Main body of a two-jaw air gripper, 1,500 a year. Heights are from the robot's face, lengths from the centre.
- Lower housing: seats at 37 mm over a 70 mm land only, and stays 0.1 mm clear beyond, where the body ends at 30 mm. Its spigot enters the bore to 42 mm, seals there with an O-ring at 40 mm, and stops the piston.
- Piston: oval, sealing at 65 x 47 mm, top at 64.6, stroke 16.6 mm down. Its cup leaves a 20.8 mm bore from 34.5 to 57.4, and an oval recess of 49.6 x 31.6 mm above.
- Rod: 14 mm, in a 14/16 x 20 mm bush, with a seal below.
- Hook on the rod: 40 x 17 mm with 0.8 mm chamfers at its corners, sinks to 60.7.
- Jaws: 22 mm wide, three ribs a side, 4.5 mm high, 15° flanks, centred at 70.5, 76 and 81.5; they slide between 0.5 and 75 mm. Each takes a 2.8 kN pull.
- Round 4 mm switches lie along both long faces; M8 switches at ±59 read a cam under each jaw from below; its face is at 68.4.
- Fixings: M6 from above on 82 x 45 mm; M8 through the side at ±41, height 60.

Air at 6.5 bar, G1/8 ports. Room 170 x 69 mm. Keep it light.

One piece holds cylinder, rod bush and guide, so that they stay in line. It is milled from 7075 bar for low mass and hard anodised, because steel jaws slide in it.

The guide is a straight channel through the full 151 mm. It can be broached, and it supports the jaws at both ends of travel. Below 55.5 mm the body is only 100 mm long, which leaves an overhang at each end for the M8 switches.

A body 60 mm thick leaves 2 mm between the bore's flats and the switch grooves. A 20 mm neck hangs into the cylinder and carries the bush, with 2 mm of wall; it fits inside the piston's cup and saves height. A well of 41.2 x 19 mm in the channel's floor takes the hook when it sinks. The piston stops on a raised 28 mm ring, so air reaches the rest of its face. The bore has a 20° lead-in for the seals.

The model, in CadQuery:

```python
"""Housing."""

from math import cos, radians, sin, tan
import cadquery as cq

FRONT = (0, 1, 0)
BACK = (0, -1, 0)
UP = (0, 0, 1)
DOWN = (0, 0, -1)
SIDES = (-1, 1)
LEAD = 0.3  # lead-in at holes, seats and spigots
DRILL_POINT = 140
LENGTH, WIDTH, BODY_LENGTH = 151, 60, 100
FOOT_Z, NOTCH_Z, SHOULDER_Z, TOP_Z = 30, 37, 55.5, 92
NOTCH_LENGTH = 70
TAPER_LENGTH, BEVEL_DEPTH, BEVEL_ANGLE = 13, 7, 41
BEVEL_Z = TOP_Z - BEVEL_DEPTH * tan(radians(BEVEL_ANGLE))
FACET = 1  # width of the narrow facets on the edges of tapers and bevels
EDGE = 0.4
FLOOR_Z = 68
JAW_WIDTH, RIB_HEIGHT, RIB_ROOT, FLANK_ANGLE = 22, 4.5, 3.8, 15
RIB_PITCH = 5.5
RIB_Z = [70.5 + k * RIB_PITCH for k in range(3)]
SIDE_PLAY = 0.1
TIP_PLAY = 0.2
SLEEVE_D = 10
SLEEVE_SEAT = 3.5
ROD_D = 14
WELL, WELL_Z = (41.2, 19, 3.1), 60.4  # the head dips into the channel's floor: length, width, corner
BORE, CEILING_Z = (65, 47), 65.4
BORE_LEAD, SLOPE = 1.8, 20  # lead-in for the seals: depth, degrees
BOSS_GAP, BOSS_Z = 8.2, 57.4  # the boss round the well hangs into the cylinder, so far from its wall
PAD_D, PAD_HEIGHT = 28, 0.5  # the piston stops on this ring only, so that air reaches the rest of its face
NECK_D, NECK_Z, NECK_FILLET = 20, 35, 1  # carries the rod's bush and seal
BUSH_D, BUSH_LENGTH = 16, 20  # ISO 3547 wrapped bush
ROD_SEAL_Z = 37.7
ROD_GROOVE = (17.4, 2.6)
PLATE = (44, 44, 4.5)
PLATE_Z = 90.8
PLATE_PITCH = 35
PLATE_POCKET = (PLATE[0] + 0.6, PLATE[1] + 0.6, PLATE[2] + 0.3)
PLATE_SCREWS = [(x * PLATE_PITCH / 2, y * PLATE_PITCH / 2) for x in SIDES for y in SIDES]
GROOVE_X, GROOVE_Y, GROOVE_D, GROOVE_MOUTH, GROOVE_DEPTH, GROOVE_END_Z = 3, 27.6, 4.2, 3.2, 3.7, 80.2
LABEL = (43.4, 11.4)
LABEL_AT = (-31.5, 77.8)
LABEL_POCKET, LABEL_DEPTH = (LABEL[0] + 0.6, LABEL[1] + 0.6), 0.3
SENSOR_X = 59
BRACKET_WIDTH = 11.5
BRACKET_FRONT = 10
BRACKET_BACK = -13
BRACKET_SCREW_Y = -8.5
BRACKET_Y = (BRACKET_FRONT + BRACKET_BACK) / 2
BRACKET_SEAT, BRACKET_Z = (BRACKET_WIDTH + 0.2, 28, 3.2), SHOULDER_Z + 1
CAM_Z = 68.4
SWITCH_GAP = 0.9  # a flush switch of 1.5 mm range is pushed home against a shoulder, so far from the cam
PORT_X = 31
PORT_Z = 45
PURGE_Z = 82.2
AIR_D, FEED_X, FEED_ANGLE = 3.5, 40, 20
RISER_D, RISER_AT, OUTLET_D, OUTLET_X = 4, (30, 19.5), 5, 15.5  # the riser of the port at x = +31 meets a drilling at 45 degrees from the cylinder's ceiling
RISER_TOP_Z = CEILING_Z + RISER_AT[0] - OUTLET_X
OUTLET_START = (OUTLET_X - OUTLET_D / 2, RISER_AT[1], CEILING_Z - OUTLET_D / 2)
OUTLET_RUN = cq.Vector(*RISER_AT, RISER_TOP_Z) - cq.Vector(*OUTLET_START)
FIX_X, FIX_Y, FIX_Z = 41, 22.5, 60
FIXINGS = [(x * FIX_X, y * FIX_Y) for x in SIDES for y in SIDES]
KEYED = [(s * FIX_X, -FIX_Y) for s in SIDES]  # both sleeves at the back: the lower housing goes on one way only
COVER_SCREWS = [(x * 22, y * 24.5) for x in SIDES for y in SIDES]
FEEDS = [(s * FEED_X, 0) for s in SIDES]


class Holes:
    """Like holes: where they open, the way they run in, and their full diameter's depth. With a pitch they are tapped."""

    def __init__(self, mouths, way, d, depth, pitch=0, flat=False, lead=0):
        self.mouths = mouths
        self.way = way
        self.d = d
        self.depth = depth
        self.pitch = pitch
        self.flat = flat
        self.lead = lead

    @property
    def core(self):
        return round(self.d - self.pitch, 1) if self.pitch else self.d

    @property
    def core_depth(self):
        return self.depth + 2 * self.pitch


def level(points, z):
    return [(x, y, z) for x, y in points]


def pair(x, y, z):
    return [(s * x, y, z) for s in SIDES]


def feed_drilling(side):
    """From the floor of a main port, through its mouth, to the direct feed in the foot."""
    angle = radians(FEED_ANGLE)
    way = cq.Vector(side * sin(angle), -cos(angle), 0)
    return Holes([(cq.Vector(side * FEED_X, 0, PORT_Z) - way * 22).toTuple()], way.toTuple(), AIR_D, 23)


PORTS = Holes(pair(PORT_X, WIDTH / 2, PORT_Z), BACK, 9.728, 9.5, 0.907, lead=0.1)  # G1/8, ISO 228
PURGE_PORT = Holes([(0, WIDTH / 2, PURGE_Z)], BACK, 5, 7, 0.8, lead=0.4)
PURGE_WAY = Holes(PURGE_PORT.mouths, BACK, PURGE_PORT.core, 20)
FRONT_BORES = Holes(pair(FIX_X, WIDTH / 2, FIX_Z), BACK, 14, 40, flat=True, lead=0.2)  # for ISO 4762 M8
BACK_SEATS = Holes(pair(FIX_X, -WIDTH / 2, FIX_Z), FRONT, 12, 3, flat=True, lead=LEAD)  # 12 H7
BACK_HOLES = Holes(BACK_SEATS.mouths, FRONT, 9, 21)
RISER = Holes([(*RISER_AT, NOTCH_Z)], UP, RISER_D, RISER_TOP_Z + 2 - NOTCH_Z)
OUTLET = Holes([OUTLET_START], OUTLET_RUN.normalized().toTuple(), OUTLET_D, round(OUTLET_RUN.Length, 1))
FEED_RISERS = Holes(level(FEEDS, FOOT_Z), UP, RISER_D, PORT_Z + 2 - FOOT_Z)
FEED_WAYS = [feed_drilling(s) for s in SIDES]
TOP_BORES = Holes(level(FIXINGS, TOP_Z), DOWN, 11, 20, flat=True, lead=LEAD)  # for ISO 4762 M6
FOOT_HOLES = Holes(level(FIXINGS, FOOT_Z), UP, 6.6, 43)  # clear M6
FOOT_SEATS = Holes(level(KEYED, FOOT_Z), UP, SLEEVE_D, SLEEVE_SEAT, flat=True, lead=LEAD)  # 10 H7
COVER_THREADS = Holes(level(COVER_SCREWS, NOTCH_Z), UP, 5, 10.5, 0.8, lead=0.2)
PLATE_THREADS = Holes(level(PLATE_SCREWS, PLATE_Z), DOWN, 3, 6.8, 0.5, lead=0.2)
ROD_BORE = Holes([(0, 0, NECK_Z)], UP, ROD_D + 0.2, WELL_Z - NECK_Z, flat=True, lead=LEAD)  # clears the rod
BUSH_SEAT = Holes([(0, 0, WELL_Z)], DOWN, BUSH_D, BUSH_LENGTH + 0.2, flat=True, lead=LEAD)  # 16 H7
SENSOR_HOLES = Holes(pair(SENSOR_X, 0, BRACKET_Z), UP, 8.5, CAM_Z - SWITCH_GAP - BRACKET_Z, flat=True)
SENSOR_WINDOWS = Holes(SENSOR_HOLES.mouths, UP, 6.8, FLOOR_Z + 1 - BRACKET_Z)  # too small for the switch's M8 barrel
BRACKET_THREADS = Holes(pair(SENSOR_X, BRACKET_SCREW_Y, BRACKET_Z), UP, 3, 6.5, 0.5)


def sink(body, *sets):
    """Cuts sets of holes from a body."""
    for holes in sets:
        r = holes.core / 2
        point = 0 if holes.flat else r / tan(radians(DRILL_POINT / 2))
        profile = [
            (0, 0),
            (holes.d / 2 + holes.lead, 0),
            (holes.d / 2, holes.lead),
            (holes.d / 2, holes.depth),
            (r, holes.depth),
            (r, holes.core_depth),
            (0, holes.core_depth + point),
        ]
        profile = list(dict.fromkeys(profile))  # plain holes have fewer corners
        drill = cq.Workplane("XZ").polyline(profile).close().revolve(360, (0, 0, 0), (0, 1, 0)).val()
        places = [cq.Plane(cq.Vector(*mouth), None, cq.Vector(*holes.way)) for mouth in holes.mouths]
        body = body.cut(cq.Workplane("XY").newObject([drill.moved(cq.Location(place)) for place in places]))
    return body


def at_height(z):
    return cq.Workplane("XY", origin=(0, 0, z))


def inside_bore(gap):
    return [size - 2 * gap for size in BORE]


def flare(depth):
    """How much a side a lead-in of that depth opens."""
    return depth * tan(radians(SLOPE))


def on_face(side):
    """The front (1) or the back (-1), seen from the front; the sketch's y is Z."""
    return cq.Workplane("XZ", origin=(0, side * WIDTH / 2, 0))


def rounded_block(length, width, corner, bottom, top, places=((0, 0, 0),)):
    return (
        at_height(bottom)
        .pushPoints(places)
        .rect(length, width)
        .extrude(top - bottom)
        .edges("|Z")
        .fillet(corner)
    )


def rib_half(y):
    """Half a rib's thickness at y from the middle plane."""
    return RIB_ROOT / 2 - (y - JAW_WIDTH / 2) * tan(radians(FLANK_ANGLE))


def guide_section(wall, tip, bottom, top):
    """The corners (y, z) of a section with three ribs a side."""
    flank = [(y, rib_half(y)) for y in (wall, tip)]
    half = [(wall, bottom)]
    for z in RIB_Z:
        half += [(y, z - h) for y, h in flank] + [(y, z + h) for y, h in reversed(flank)]
    half.append((wall, top))
    return half + [(-y, z) for y, z in reversed(half)]


CHANNEL = guide_section(JAW_WIDTH / 2 + SIDE_PLAY, JAW_WIDTH / 2 + RIB_HEIGHT + TIP_PLAY, FLOOR_Z, TOP_Z + 1)


def corner_faces(sx, sy):
    """At one corner of the guide: a point and the normal of taper, bevel and each facet there."""
    peak = cq.Vector(sx * (LENGTH / 2 - TAPER_LENGTH), sy * WIDTH / 2, BEVEL_Z)
    tip = cq.Vector(sx * LENGTH / 2, sy * (WIDTH / 2 - BEVEL_DEPTH), TOP_Z)
    face = cq.Vector(0, sy, 0)
    taper = cq.Vector(sx * BEVEL_DEPTH, sy * TAPER_LENGTH, 0).normalized()
    bevel = cq.Vector(0, sy * (TOP_Z - BEVEL_Z), BEVEL_DEPTH).normalized()
    edges = [(peak, face, taper), (peak, taper, bevel), (peak, face, bevel), (tip, bevel, cq.Vector(*UP))]
    faces = [(peak, taper), (peak, bevel)]
    for start, one, other in edges:
        normal = (one + other).normalized()
        sunk = normal * (FACET / 2 * tan(one.getAngle(other) / 2))
        faces.append((start - sunk, normal))
    return faces


def groove_bores(start, end):
    return Holes([(x * GROOVE_X, y * GROOVE_Y, start) for x in SIDES for y in SIDES], UP, GROOVE_D, end - start)


HOUSING_GROOVES = groove_bores(NOTCH_Z, GROOVE_END_Z - GROOVE_MOUTH / 2)

housing = at_height(FOOT_Z).rect(BODY_LENGTH, WIDTH).extrude(SHOULDER_Z - FOOT_Z).edges("|Z").chamfer(EDGE)
housing = housing.union(at_height(SHOULDER_Z).rect(LENGTH, WIDTH).extrude(TOP_Z - SHOULDER_Z))
for sx in SIDES:
    for sy in SIDES:
        for start, normal in corner_faces(sx, sy):
            housing = housing.cut(cq.Workplane(obj=cq.Solid.makeCylinder(2 * LENGTH, WIDTH, start, normal)))
housing = housing.cut(at_height(FOOT_Z).rect(NOTCH_LENGTH, WIDTH).extrude(NOTCH_Z - FOOT_Z))

# Cylinder, with the boss and neck that hang into it
housing = housing.cut(at_height(NOTCH_Z).slot2D(*BORE).extrude(CEILING_Z - NOTCH_Z))
housing = housing.cut(
    at_height(NOTCH_Z).slot2D(*inside_bore(-flare(BORE_LEAD))).extrude(2 * BORE_LEAD, taper=SLOPE)
)
housing = housing.union(
    at_height(BOSS_Z + PAD_HEIGHT).slot2D(*inside_bore(BOSS_GAP)).extrude(CEILING_Z - BOSS_Z - PAD_HEIGHT)
)
neck = (
    cq.Workplane("XZ")
    .moveTo(0, NECK_Z)
    .lineTo(NECK_D / 2, NECK_Z)
    .lineTo(NECK_D / 2, BOSS_Z - NECK_FILLET)
    .tangentArcPoint((NECK_FILLET, NECK_FILLET))
    .lineTo(PAD_D / 2, BOSS_Z)
    .lineTo(PAD_D / 2, WELL_Z)
    .lineTo(0, WELL_Z)
    .close()
    .revolve(360, (0, 0, 0), (0, 1, 0))
)
housing = housing.union(neck)

# Guide, well and the seats of plate and brackets
housing = housing.cut(cq.Workplane("YZ").polyline(CHANNEL).close().extrude(LENGTH / 2, both=True))
housing = housing.cut(rounded_block(*WELL, WELL_Z, FLOOR_Z))
housing = housing.cut(rounded_block(*PLATE_POCKET, PLATE_Z, TOP_Z))
housing = housing.cut(rounded_block(*BRACKET_SEAT, SHOULDER_Z, BRACKET_Z, pair(SENSOR_X, BRACKET_Y, 0)))

# Sensor grooves and the nameplate's pocket
for side in SIDES:
    housing = housing.cut(
        on_face(side)
        .pushPoints(pair(GROOVE_X, (FOOT_Z + GROOVE_END_Z) / 2, 0))
        .slot2D(GROOVE_END_Z - FOOT_Z, GROOVE_MOUTH, 90)
        .extrude(side * GROOVE_DEPTH)
    )
housing = housing.cut(on_face(1).pushPoints([LABEL_AT]).slot2D(*LABEL_POCKET).extrude(LABEL_DEPTH))

housing = sink(housing, HOUSING_GROOVES, ROD_BORE, BUSH_SEAT, SENSOR_HOLES, SENSOR_WINDOWS, BRACKET_THREADS, PLATE_THREADS, COVER_THREADS)
housing = housing.cut(at_height(ROD_SEAL_Z).circle(ROD_GROOVE[0] / 2).extrude(ROD_GROOVE[1] / 2, both=True))
housing = sink(housing, FRONT_BORES, BACK_HOLES, BACK_SEATS, TOP_BORES, FOOT_HOLES, FOOT_SEATS)
housing = sink(housing, PORTS, PURGE_WAY, PURGE_PORT, RISER, OUTLET, FEED_RISERS, *FEED_WAYS)

result = housing
```
